This bulkhead stands between the fuel tanks and the electrical bay of a small unmanned jet aircraft, and the whole nose is screwed to it. Positions are from the body axis, angles from the top.

- Nose: M3 threads in its rear end, radius 90.5, at 60, 120, 240 and 300 degrees. With full tanks it weighs 4 kg, centred 200 mm ahead. Cases: 90 N pressing aft in a climb, and 16 N m of bending in a 2 g pull-out.
- A duct 66 mm across passes through the middle.
- Four longerons, 3 mm thick, inner edge at radius 86, at 65, 115, 245 and 295 degrees.
- Two shelves, 3 mm thick, outer faces 41 above and below the axis, each with two 12 mm tabs centred 22 either side.
- Cable and hose grommets, slit to each of their holes, for 34 x 24 mm ovals, 55 above and below.
- A shell of inside radius 95.8, give or take 0.3, slides over it.
- The aircraft hovers with its nose up, and this bulkhead then lies level under the tanks. Spilt fuel, drained just ahead, must not pass through it. 50 a year.

Everything this bulkhead meets can be reached by cuts through a flat sheet, so I rout it from 3 mm phenolic laminate in one set-up. The laminate bonds well and insulates where battery leads pass.

The rim has a radius of 95.2 mm, which leaves 0.6 mm for a shell that may print 0.3 mm small. In a climb the nose bears on the rim directly. In the pull-out it pivots on the lower rim, and each upper screw pulls 16,000 x 140 / (2 x (140² + 50²)) = about 51 N, little for an M3. The screw holes keep 3 mm of laminate to the edge.

The 66.4 mm bore leaves a 0.2 mm glue line round the duct. Slots for shelves and longerons are 3.2 mm wide, for 3 mm sheet. Their ends are round and lie beyond the tabs, so no corner needs filing. There are no lightening windows: grommets, glue and screws fill every opening. But the grommets are slit, and in hover fuel that runs down a cable or hose can seep through them. Nor does the drain ahead protect the gap round the rim in hover: the plate is then a floor, and without a seal fuel would run down the gap into the electrical bay. The gap is 0.3 to 0.9 mm wide with the shell centred, and up to 1.8 mm on one side if the shell lies against the rim on the other. So I call for a bead of fuel-proof, low-adhesion sealant, at least 2 mm high, all round the rim, laid afresh each time the shell goes on. The shell pushes some of it forward, so the drain must then be cleared. The same sealant covers the grommets' slits and holes once the cables and hoses are in. It is laid from behind, as the nose closes off the front.

The part in FreeCAD (millimetres):

```python
"""Tank frame."""

import math
import FreeCAD as App
import Part
from FreeCAD import Vector

BOND = 0.2  # glue line
SLIP = 0.2  # play of printed and routed fits
M3_CLEAR = 3.4
HULL = ((74.5, 177), (78, 184), (82, 200), (86.5, 231), (91.5, 291), (94.5, 352), (96.5, 428), (97, 490), (96.5, 550),
        (94, 642), (91, 708), (87, 769), (80, 840), (72.5, 894), (65, 930), (59, 950), (53, 963), (46, 970))
SKIN = 1.2
SHELL_SEAM = 480  # the shell is longer than the printer
LAP = 10
SHELL_PLAY = 0.6  # of the sleeve on spigot, frames and longerons: each print strays by 0.3 on this radius
NOSE_SCREWS, NOSE_SCREW_R = (60, 120, 240, 300), 90.5  # beside the longerons; the nose comes off for the tanks
DUCT_R, DUCT_WALL = 32, 1
FRONT_SPAR = (10, 642)
SOCKET_AXIS = 8
SHEET = 3
SLOT = SHEET + SLIP
FRAME_1 = SHELL_SEAM + LAP
FRAME_2 = FRONT_SPAR[1] - SOCKET_AXIS - SHEET
FRAME_4 = 775
FRAME_4_T = 2
FRAME_4_END = FRAME_4 + FRAME_4_T
LONGERONS, LONGERON_R, LONGERON_END_R = (65, 115, 245, 295), 86, 78
SHELF_Y = 41
LONG_TABS = ((-22, 12), (22, 12))
DUCT_OUT = DUCT_R + DUCT_WALL
ENTRY_Y, ENTRY_W, ENTRY_H = 55, 34, 24  # the tank frame's two oval grommets
SIDES = (0, 180)
Z = Vector(0, 0, 1)


def around(r, angles):
    """Points on a circle, at angles from the top."""
    return [(-r * math.sin(math.radians(a)), r * math.cos(math.radians(a))) for a in angles]


def radius(line, z, inset=0.0):
    """The radius of an outer line at station z, or of a surface that far inside it."""
    curve = Part.BSplineCurve()
    curve.interpolate([Vector(r, s, 0) for r, s in line])
    edge = curve.toShape()
    low, high = edge.ParameterRange
    for _ in range(50):
        middle = (low + high) / 2
        if edge.valueAt(middle).y < z:
            low = middle
        else:
            high = middle
    return edge.valueAt(low).x - inset / edge.tangentAt(low).y


def longeron_edge(z):
    """Its inner edge runs level to the front spar frame, and then straight to the engine frame."""
    return LONGERON_R + (LONGERON_END_R - LONGERON_R) * max(z - FRAME_2 - SHEET, 0) / (FRAME_4_END - FRAME_2 - SHEET)


def slot(x, y, length, width):
    """A slot along x, as long as that between the centres of its ends."""
    a, r = length / 2, width / 2
    wire = Part.Wire([
        Part.LineSegment(Vector(x - a, y - r, 0), Vector(x + a, y - r, 0)).toShape(),
        Part.Arc(Vector(x + a, y - r, 0), Vector(x + a + r, y, 0), Vector(x + a, y + r, 0)).toShape(),
        Part.LineSegment(Vector(x + a, y + r, 0), Vector(x - a, y + r, 0)).toShape(),
        Part.Arc(Vector(x - a, y + r, 0), Vector(x - a - r, y, 0), Vector(x - a, y - r, 0)).toShape(),
    ])
    return Part.Face(wire).extrude(Vector(0, 0, SHEET))


def frame_blank(face, bore=DUCT_OUT + BOND):
    """A ring whose rear face lies at that station, notched for the longerons."""
    rim = round(radius(HULL, face, SKIN + SHELL_PLAY), 1)
    notch = slot(round(longeron_edge(face), 1) + 10, 0, 20, SLOT)
    cuts = [notch.rotated(Vector(0, 0, 0), Z, a + 90) for a in LONGERONS]
    return Part.makeCylinder(rim, SHEET).cut([Part.makeCylinder(bore, SHEET)] + cuts)


def holes(places, d=M3_CLEAR):
    return [Part.makeCylinder(d / 2, SHEET, Vector(x, y, 0)) for x, y in places]


def shelf_slots(tabs):
    return [slot(x, SHELF_Y - SHEET / 2, width, SLOT).rotated(Vector(0, 0, 0), Z, side)
            for side in SIDES for x, width in tabs]


part = frame_blank(FRAME_1 + SHEET)  # a bead of sealant, at least 2 high, goes round the rim before the shell
# the grommets are sealed from behind, over slits and holes
entries = [slot(0, y, ENTRY_W - ENTRY_H, ENTRY_H) for y in (ENTRY_Y, -ENTRY_Y)]
part = part.cut(entries + shelf_slots(LONG_TABS) + holes(around(NOSE_SCREW_R, NOSE_SCREWS)))

result = part.removeSplitter()
Part.show(result)
```
